On top of a quadcopter's frame plate, one piece has to carry both the flight controller and the camera's pivot. x runs aft from the midpoint between the motors; heights are from the plate's top.

Controller: 1 mm board from x -12 to 22, 26.6 mm wide, narrowing to 18 mm at the tail from x 3. It has 2 mm holes at (-8.5, 0) and (12, 0), with plug sockets along both side edges. From the battery cage under the plate, posts 3.6 mm in diameter rise through the plate there to height 2.8 and take the board's screws.

Two 1.7 mm tapping screws come up through the cage and the plate at (-19.2, ±12.6), tips at height 5.35, and hold both to this piece.

Camera cradle: 21.4 mm wide, pivot at x -15.3, height 4. Its 3.6 mm trunnions run from 3.5 to 10.7 mm each side of centre. It drops in from above. A screw with a 2.4 x 2 mm shoulder then enters from each side, with a wave washer 0.4 mm high when fitted.

Loads are light. Make 10,000 yearly.

Everything here is positioned from one plate, so a single ABS moulding keeps camera and board in line. Its flat underside is the mould's parting face, and a pin from each side forms the pivot holes.

The floor is 1.2 mm thick. Two hollow posts slip over the 3.6 mm ones and carry the board at height 3.0. That is 0.2 mm above the inner posts, so the screws clamp board and tray together. Four thin rests hold the board near its edges, where plugs are pushed in.

Bosses at the front take the two screws from below in 1.35 mm pilots.

Each ear is 1.5 mm thick with a 2.55 mm hole. With 0.1 mm of side play and the washer, that makes up the 2 mm shoulder, so a screw driven home sets the washer's squeeze. Two open saddles catch the trunnions as the cradle drops in and line them up with the holes. The ears are flared at the top to guide it.

CAD program (build123d, mm):

```python
"""Board tray. Holds the controller clear of the frame, and carries the camera's pivot. The frame plate's top is at z = 16.5."""

import math
from build123d import *

SIDES = (-1, 1)
DRAFT, LEAST_DRAFT = 1, 0.7
PILOT_D = 1.35
BOSS_D = 3.6
STACK_SCREWS = [(-8.5, 0), (12, 0)]  # controller, tray and frame to the cage
FRONT_SCREWS = [(-19.2, side * 12.6) for side in SIDES]  # cage and frame to the tray
FRAME_Z, FRAME_T = 14.9, 1.6
DECK_Z = FRAME_Z + FRAME_T
WINDOW_R = 2
SPIGOT_HOLE_D = 3.8  # for the cage's posts
PIVOT_X = -15.3
PIVOT_Z = 20.5
CRADLE_W = 21.4
CRADLE_PLAY = 0.1
PIVOT_HOLE_D = 2.55
TRAY_T, BOARD_Z = 1.2, 19.5
TRAY_HALF = [(-15.5, 12), (-12.9, 12), (-12.9, 8.5), (-4, 8.5), (-1.5, 13), (1.5, 13), (4, 8.5), (17, 8.5)]
TRAY_WINDOW = (1.8, 11, 9)
TRAY_POST_D, REST_D = 5.7, 1.6
RESTS = [(x, side * y) for x, y in ((0, 11.9), (15.5, 7.4)) for side in SIDES]
EAR_T, EAR_R, EAR_LEAD_IN, FRONT_BOSS_TOP = 1.5, 2.3, 0.5, 22
SADDLE_Y, SADDLE_T, SADDLE_L, SADDLE_TOP, SADDLE_PLAY = 7.3, 1.4, 3.9, 19.4, 0.1


def mirrored(half):
    """A closed outline, anticlockwise, from its +y half listed toward +x."""
    return [(x, -y) for x, y in half] + half[::-1]


floor_top, ear_y = DECK_Z + TRAY_T, CRADLE_W / 2 + CRADLE_PLAY
with BuildPart() as tray:
    with BuildSketch(Plane.XY.offset(DECK_Z)) as floor:
        Polygon(*mirrored(TRAY_HALF), align=None)
        fillet(floor.vertices(), 0.5)
        with Locations((TRAY_WINDOW[0], 0)):
            RectangleRounded(*TRAY_WINDOW[1:], WINDOW_R, mode=Mode.SUBTRACT)
    extrude(amount=TRAY_T)
    with BuildSketch(Plane.XY.offset(floor_top)):
        with Locations(*STACK_SCREWS):
            Circle(TRAY_POST_D / 2)
        with Locations(*RESTS):
            Circle(REST_D / 2)
    extrude(amount=BOARD_Z - floor_top, taper=DRAFT)
    with BuildSketch(Plane.XY.offset(DECK_Z)):
        with Locations(*FRONT_SCREWS):
            Circle(BOSS_D / 2)
    extrude(amount=FRONT_BOSS_TOP - DECK_Z, taper=DRAFT)
    # Saddles, in which the cradle's trunnions lie in line with the ears' holes
    with BuildPart() as saddles:
        with BuildSketch(Plane.XY.offset(DECK_Z)):
            with Locations(*[(PIVOT_X, side * SADDLE_Y) for side in SIDES]):
                Rectangle(SADDLE_L, SADDLE_T)
        extrude(amount=SADDLE_TOP - DECK_Z, taper=DRAFT)
        with Locations((PIVOT_X, 0, PIVOT_Z)):
            Cylinder(BOSS_D / 2 + SADDLE_PLAY, CRADLE_W, rotation=(90, 0, 0), mode=Mode.SUBTRACT)
    # Ears, on which the pivot screws' wave washers press
    with BuildPart() as ears:
        with BuildSketch(Plane.XZ):
            Polygon((FRONT_SCREWS[0][0], DECK_Z), (PIVOT_X + EAR_R + 0.1, DECK_Z), (PIVOT_X + EAR_R, PIVOT_Z), (PIVOT_X, PIVOT_Z + EAR_R), (FRONT_SCREWS[0][0] + 0.1, FRONT_BOSS_TOP - 0.6), align=None)
            with Locations((PIVOT_X, PIVOT_Z)):
                Circle(EAR_R)
                Circle(PIVOT_HOLE_D / 2, mode=Mode.SUBTRACT)
        extrude(amount=CRADLE_W, both=True)
        with BuildSketch(Plane.XY.offset(DECK_Z)):
            with Locations(*[(PIVOT_X, side * (ear_y + EAR_T / 2)) for side in SIDES]):
                Rectangle(12, EAR_T + 2 * (PIVOT_Z - DECK_Z) * math.tan(math.radians(LEAST_DRAFT)))
        extrude(amount=8, taper=LEAST_DRAFT, mode=Mode.INTERSECT)
        with BuildSketch(Plane.YZ.offset(PIVOT_X)):
            with Locations((0, PIVOT_Z + EAR_R)):
                Trapezoid(2 * (ear_y + EAR_LEAD_IN), 2 * EAR_LEAD_IN, 55, rotation=180, align=(Align.CENTER, Align.MIN))
        extrude(amount=2 * EAR_R, both=True, mode=Mode.SUBTRACT)
    with BuildSketch(Plane.XY.offset(DECK_Z)):
        with Locations(*STACK_SCREWS):
            Circle(SPIGOT_HOLE_D / 2)
        with Locations(*FRONT_SCREWS):
            Circle(PILOT_D / 2)
    extrude(amount=FRONT_BOSS_TOP - DECK_Z, mode=Mode.SUBTRACT)

result = tray.part
```
